Ions enter a mass spectrometer through a hot metal block and must pass into the first ion guide through a small orifice. Design the piece that carries the orifice.

Distances run along the ion axis from the block's rear face; forward is into the block.

- The block has a recess 33 mm across and 5 mm deep, then a 14 mm bore to 29 mm. The ion stream crosses this bore at 24 mm. The block has its own voltage and mustn't be touched.
- Behind the face is a PEEK support with a 12 mm bore, 18 mm long, then a second with an 8 mm bore, 14 mm long. The first guide electrode is at −33.25 mm.
- Ions mustn't see bare PEEK, which would charge up.
- A spring contact presses inward at −6 mm, at 6 mm radius.
- The block runs at 120 °C, with solvent vapour at a few millibars.
- 150 a year.

One turned piece does three jobs: it holds the orifice, seats in the PEEK and lines the way to the guide. Stainless 316 stands the heat and the solvents, and conducts the extraction voltage.

The tip reaches 15 mm forward, 9 mm short of the crossing stream, so ions turn a corner to enter while droplets tend to fly on. Its orifice is 1.2 mm wide and only 1.1 mm long. Behind it the bore opens to 6 mm.

The neck is 11 mm across, which leaves 1.5 mm to the block's bore. A 16 mm flange, 2 mm thick, stops against the support and stays 3 mm clear of the recess's floor.

Behind the flange, a 12 mm section with a relief groove holds the cone in the first support. The spring contact meets it there.

The tail is 7.6 mm across and reaches back 32 mm through both supports. It ends 1.25 mm from the first guide electrode, so no PEEK lies bare beside the ions.

The part in build123d (millimetres):

```python
"""Extraction cone."""

from build123d import *

BLOCK_Y = (-60, -18)
SUPPORT_LONG = 14


def outline(corners):
    """A sketch from corners (x, y) or (x, y, radius)."""
    with BuildSketch(mode=Mode.PRIVATE) as sketch:
        Polygon(*[corner[:2] for corner in corners], align=None)
        for x, y, radius in (corner for corner in corners if any(corner[2:])):
            fillet(sketch.vertices().sort_by_distance((x, y))[0], radius)
    return sketch.sketch


def spin(profile, mode=Mode.ADD):
    """Revolves corners (r, z) about z."""
    revolve(Plane.XZ * outline(profile), Axis.Z, mode=mode)


def turned(profile):
    with BuildPart() as part:
        spin(profile)
    return part.part


tail = BLOCK_Y[1] - SUPPORT_LONG

result = turned([(3, tail), (3.8, tail), (3.8, -10), (5.2, -10), (6, -9.2), (6, -2), (5, -2), (5, 0), (8, 0), (8, 2), (5.5, 2), (5.5, 8), (1.5, 15), (0.6, 15), (0.6, 13.9), (3, 9.75)])
```
